Just behind the fuel tank of a petrol-driven survey aircraft, a cross-frame must hold two upright side plates and the lower fuselage shell in line; 40 are needed a year. Heights are from the ground and widths from the centre line. The plates are 3 mm thick with inner faces at 66 mm, and each is slotted from its lower edge up to 365 mm; the shell's belly lies at 266.4 mm inside, and its clear width at the seam, 375 mm up, is 240.4 mm. A fuel hose and a throttle lead pass through the middle up to 447 mm high, engine leads pass outside the plates at 84 to 95 mm out and 350 to 401 mm high, and a vent hose crosses above at 475 mm. Leaked fuel must stay on the tank's side, where the belly has a drain. Landing legs next to the frame push up on the plates with about 1.3 kN in all.

The frame has to cross both side plates without cutting either in two, so they half-lap. Slots 3.2 mm wide run from the frame's top edge down to 365 mm and meet the plates' own slots, and the frame slides in from below.

It is laser-cut from 3 mm birch plywood, which bonds well to both neighbours and needs no tool. Epoxy varnish keeps petrol out of the wood; the glued faces stay bare.

The outline follows the shell with a glue gap and is 239.8 mm at its widest, just inside the seam. The top is cut off at 470 mm, under the vent hose.

A window 108 mm wide, from 299 to 454 mm high, passes the hose and the throttle lead. Below it the frame is solid for about 32 mm, which dams leaked fuel. Two upright slots of 110 x 30 mm outside the plates pass the engine leads. The window and these two slots have round corners or ends, so that cracks have no sharp start there.

The model, in build123d:

```python
"""Rear frame."""

import math
from build123d import *

GLUE = 0.1
PLY = 3
PARTING_Z, BELLY_Z, WALL = 375, 265, 1.4
STERN_Y = -160
NOSE_Y = 1000
BODY_ROWS = ((-190, 61, 312, 451, 0.56, 8), (STERN_Y, 80, 300, 466, 0.6, 20), (-120, 100, 285, 484, 0.66, 38), (-70, 115, 271, 500, 0.72, 57), (-24, 120.5, BELLY_Z, 511, 0.77, 65), (0, 122, BELLY_Z, 516, 0.79, 67),
             (100, 124, BELLY_Z, 530, 0.84, 68), (200, 124, BELLY_Z, 535, 0.84, 68), (400, 123, BELLY_Z, 536, 0.8, 68), (600, 122, BELLY_Z, 534, 0.76, 68),
             (830, 113, BELLY_Z, 504, 0.71, 66), (900, 101, 276, 477, 0.68, 50), (NOSE_Y, 70, 304, 433, 0.62, 25), (1030, 57, 316, 418, 0.6, 17))
STRIP_T = 1.2
RIM_WALL = 0.6  # formed walls are this much thicker toward the seam, and the frames leave room for it, which filled epoxy takes up
SIDE_X, FRAME_Y, LAP_Z, LOW_FRAME_Z = 66, (52.5, 335.5, 720), 365, 470
DECK_Z = 285


def tan(degrees):
    return math.tan(math.radians(degrees))


def bezier(poles, t):
    while len(poles) > 1:
        poles = [tuple(u + (v - u) * t for u, v in zip(a, b)) for a, b in zip(poles, poles[1:])]
    return poles[0]


def between(rows, at):
    """The row at any station, on curves that pass through the given rows and never overshoot them."""
    rates = [[(v - u) / (b[0] - a[0]) for u, v in zip(a, b)] for a, b in zip(rows, rows[1:])]
    slopes = [rates[0], *([2 * p * q / (p + q) if p * q > 0 else 0 for p, q in zip(a, b)] for a, b in zip(rates, rates[1:])), rates[-1]]
    k = min(max(sum(row[0] <= at for row in rows) - 1, 0), len(rows) - 2)
    step = rows[k + 1][0] - rows[k][0]
    return bezier([rows[k], [v + s * step / 3 for v, s in zip(rows[k], slopes[k])], [v - s * step / 3 for v, s in zip(rows[k + 1], slopes[k + 1])], rows[k + 1]], (at - rows[k][0]) / step)


def quarter(row, top, mid=None):
    """Poles of the right upper or lower quarter of a section, from its widest line to its crown or belly."""
    _, half, z0, z1, full, *flat = row
    x, z = (0, z1) if top else (flat[0] if flat else 0, z0)
    lean, full = (tan(1.5), full if top else 0.6) if flat else (0, full)
    mid = PARTING_Z if flat else (z0 + z1) / 2
    return [(half, mid), (half - lean * abs(z - mid) * full, mid + (z - mid) * full), (x + (half - x) * full, z), (x, z)]


def inner_row(rows, y, wall):
    row, ahead = between(rows, y), between(rows, y + 0.1)
    half, z0, z1 = (row[k] + sign * wall * math.hypot(1, (ahead[k] - row[k]) / 0.1) for k, sign in ((1, -1), (2, 1), (3, -1)))
    return (y, half, z0, z1, *row[4:])


def ring(row):
    """A closed section across y."""
    edges = [Edge.make_bezier(*(Vector(side * x, row[0], z) for x, z in quarter(row, top))) for side, top in ((1, True), (-1, True), (-1, False), (1, False))]
    if len(row) > 5:
        edges.insert(3, Edge.make_line(edges[2] @ 1, edges[3] @ 1))
    return Wire(edges)


def body_outline(y, wall, narrower=0):
    """The fuselage's section on a sketch whose y points up."""
    _, half, *rest = inner_row(BODY_ROWS, y, wall)
    return Face(ring((0, half - narrower, *rest))).moved(Plane.XZ.location.inverse())


y = FRAME_Y[0]
top = LOW_FRAME_Z

narrow = y + PLY / 2 if y > 500 else y - PLY / 2
_, half, _, roof, *_ = between(BODY_ROWS, narrow)
sill, lintel = DECK_Z + 14, min(roof - 30, top - 16)
with BuildPart() as bulkhead:
    with BuildSketch(Plane.XZ):
        add(body_outline(narrow, WALL + 1.5 * GLUE, RIM_WALL))
        Rectangle(2 * (half - WALL - RIM_WALL - STRIP_T - 3 * GLUE), 1200, mode=Mode.INTERSECT)
        with Locations((0, top)):
            Rectangle(300, 200, align=(Align.CENTER, Align.MIN), mode=Mode.SUBTRACT)
        with Locations((0, (sill + lintel) / 2)):
            RectangleRounded(2 * SIDE_X - 24, lintel - sill, 20, mode=Mode.SUBTRACT)
        for side in (-1, 1):
            with Locations((side * (SIDE_X + PLY / 2), LAP_Z - GLUE)):
                Rectangle(PLY + 2 * GLUE, 200, align=(Align.CENTER, Align.MIN), mode=Mode.SUBTRACT)
            with Locations((side * (SIDE_X + half - 4) / 2, 385)):
                SlotOverall(110, half - SIDE_X - 27, rotation=90, mode=Mode.SUBTRACT)
    extrude(amount=PLY / 2, both=True)

result = bulkhead.part
```
